Cooling air at 3 mbar flows in a channel under each row of cells in a battery tray. At the row's end it would escape upward through the gap between the end plate and the tray's wall. Close that gap.

Datum: the foot of the end plate's outer face, at the level of the channel's two side rails. The tray's wall stands 11 mm away. The end plate has a flat apron that projects 5 mm toward the wall, with its underside 2 mm above the datum. The rails are 3.2 mm wide at the top and 104 mm apart between centres; nothing supports the seal between them. The row is lowered from above after the seal is in, and may sit a few tenths off. -30 to 50 °C. Four a pack, 800,000 a year.

The apron arrives from above, so the seal has to wait on the tray's wall and take it flat. I use a sponge profile with a self-adhesive back 10 mm high, from which a lip 3 mm thick reaches the full 11 mm to the end plate.

The apron's underside is 2 mm up, so it presses the lip down by 1 mm, which covers small errors in height. Between the rails the lip hangs free over the channel, and the air's pressure pushes it up against the apron. A sloped web joins lip and back and keeps the lip from drooping.

The section is constant, so it is extruded and cut to length, with no mould for each piece. At 108 mm it reaches across both rails.

The part in FreeCAD (millimetres):

```python
"""End seal. Its back is stuck to the tray's end wall; the end plate's apron comes down flat on its lip.
Drawn on its side: from the datum X runs to the tray's wall and Y up; Z runs along the seal, from its middle."""

import FreeCAD as App
import Part
from FreeCAD import Vector

THIN_WALL = 1.5
FOAM_T = 3
RAIL_Y = 52
END_GAP, END_SEAL_H, APRON, APRON_HALF = 11, 10, 5, RAIL_Y + 2


def outline(points, z=0):
    """A face through corners (u, v), facing along Z, at this z."""
    corners = [Vector(u, v, z) for u, v in points]
    return Part.Face(Part.makePolygon([*corners, corners[0]]))


def end_seal_section():
    return [(0, 0), (END_GAP, 0), (END_GAP, END_SEAL_H), (END_GAP - THIN_WALL, END_SEAL_H), (APRON + THIN_WALL, FOAM_T), (0, FOAM_T)]


seal = outline(end_seal_section(), -APRON_HALF).extrude(Vector(0, 0, 2 * APRON_HALF))

result = seal
Part.show(result)
```
